- One of a pair that carries a bar over the rim of a cable sheave, so that a slack 32 mm tether can't jump out. The pair also serves to lift out the whole rocking sheave unit, under 100 kg.
- Datum: the sheave's axis; forward and up are positive. The sheave is 820 mm across.
- Bar: 40 mm across, M10 thread in its end, centred at (233, 373) mm.
- Seat: the flat outer face of the sheave's cheek, with M10 fixings at (295, -360), (395, -360) and (300, -240).
- A fixed post, 20 mm thick, stands from 250 to 270 mm forward. As the unit rocks ±33°, the post reaches up to 318 mm below the axis in this plate's plane.
- Seawater; 20 a year.

The bar's place leaves 10 mm to the sheave's rim, far less than a 32 mm tether, so this plate only has to hold it there. It is a tall triangle: 375 mm wide at the foot, where the cheek's screws hold it, and narrowing to a 55 mm radius round a lifting eye above the bar. The eye is 50 mm across and takes a shackle. The metal beside it, 60 x 10 mm, carries half of 1 kN with ease.

I laser-cut it from 10 mm 6061-T6, flat on both sides, so one part serves left and right. Four round holes, from 130 down to 45 mm, follow the taper and save weight on a unit that swings.

A notch 38 mm wide passes the post, with 10 and 8 mm beside it. It ends 300 mm below the axis, 18 mm above the post's highest reach. Its corners are rounded to 10 mm. All fixings use 11 mm holes, to take up the scatter of the parts below.

The part in FreeCAD (millimetres):

```python
"""Keeper plate. Two of them carry the bar that keeps a slack tether in the sheave. The notch passes the fixed post; the rocking sheave unit is lifted out by the eye. x runs forward and y up; the sheave's axis lies at (600, 400)."""

import math
import FreeCAD as App
import Part
from FreeCAD import Vector


def polar(radius, degrees):
    return radius * math.cos(math.radians(degrees)), radius * math.sin(math.radians(degrees))


def grid(us, vs):
    return [(u, v) for u in us for v in vs]


def both(size):
    return -size, size


def spread(pitch, count, middle=0):
    return [middle + pitch * (k - (count - 1) / 2) for k in range(count)]


def shifted(points, u, v):
    return [(p[0] + u, p[1] + v, *p[2:]) for p in points]


CLEAR = {3: 3.4, 4: 4.5, 5: 5.5, 6: 6.6, 8: 9, 10: 11, 12: 13.5, 16: 17.5, 20: 22, 24: 26, 30: 33}
PLATE_T = 20
TURRET_Z = 30
TURRET_COLLAR = 2
SLEW_Z = 45
BEND_R = 400
SHEAVE_D = 820
FAIRLEAD_X = 600
KEEPER_T, KEEPER_BASE, KEEPER_EYE, KEEPER_BAR_D, KEEPER_TURN, KEEPER_SCREW = 10, (640, 1015, 15), 865, 40, 58, (900, 160)
KEEPER_HOLES = [(280, 130), (450, 100), (590, 70), (690, 45)]  # level and diameter
WIND_MIDDLE = 945
WIND_PLAY = TURRET_COLLAR + 0.2
WELD_FLOAT = 1.2
WIND_HUB = [WIND_MIDDLE + end for end in both(TURRET_Z + SLEW_Z - WIND_PLAY)]
WIND_SCREWS = grid(spread(100, 2, WIND_MIDDLE), both(40))
WIND_POSTS = (WIND_HUB[0] - WIND_PLAY - PLATE_T, WIND_HUB[1] + WIND_PLAY + WELD_FLOAT)  # the rear face of each


def closed(corners):
    """A face through corners, each a point or the start, middle and end of an arc."""
    edges = []
    for here, after in zip(corners, corners[1:] + corners[:1]):
        if len(here) == 3:
            edges.append(Part.Arc(*here).toShape())
        if (here[-1] - after[0]).Length > 1e-6:
            edges.append(Part.LineSegment(here[-1], after[0]).toShape())
    return Part.Face(Part.Wire(edges))


def belt(circles):
    """The outline that wraps circles (u, v, radius) anticlockwise; a negative radius is a hollow."""
    normals = [math.atan2(b[1] - a[1], b[0] - a[0]) - math.acos((a[2] - b[2]) / math.dist(a[:2], b[:2])) for a, b in zip(circles, circles[1:] + circles[:1])]
    corners = []
    for k, (u, v, radius) in enumerate(circles):
        sweep = (normals[k] - normals[k - 1]) % math.tau - (math.tau if radius < 0 else 0)
        turns = [normals[k - 1] + sweep * part for part in ((0, 0.5, 1) if radius else (0,))]
        corners.append(tuple(Vector(u + radius * math.cos(t), v + radius * math.sin(t), 0) for t in turns))
    return closed(corners)


def disc(diameter, centre, start, end):
    return Part.makeCylinder(diameter / 2, end - start, Vector(centre[0], centre[1], start))


def holes(points, diameter, start, end):
    return [disc(diameter, p, start, end) for p in points]


KEEPER_AT = shifted([polar((SHEAVE_D + KEEPER_BAR_D) / 2 + 10, KEEPER_TURN)], FAIRLEAD_X, BEND_R)[0]

(aft, fore, base), x, (left, right) = KEEPER_BASE, KEEPER_AT[0], (WIND_POSTS[0] - 10, WIND_POSTS[0] + PLATE_T + 8)

keeper = belt([(aft + 10, base + 10, 10), (fore - 10, base + 10, 10), (x, KEEPER_EYE, 55)])
keeper.translate(Vector(0, 0, -KEEPER_T / 2))
keeper = keeper.extrude(Vector(0, 0, KEEPER_T))

notch = Part.makeBox(right - left, 100, 2 * KEEPER_T, Vector(left, 0, -KEEPER_T))
notch = notch.makeFillet(10, [e for e in notch.Edges if e.BoundBox.ZLength > KEEPER_T])

cuts = [notch]
cuts += [disc(diameter, (x, level), *both(KEEPER_T)) for level, diameter in (*KEEPER_HOLES, (KEEPER_EYE, 50))]
cuts += holes([*WIND_SCREWS[1::2], KEEPER_SCREW, KEEPER_AT], CLEAR[10], *both(KEEPER_T))

result = keeper.cut(cuts)
Part.show(result)
```
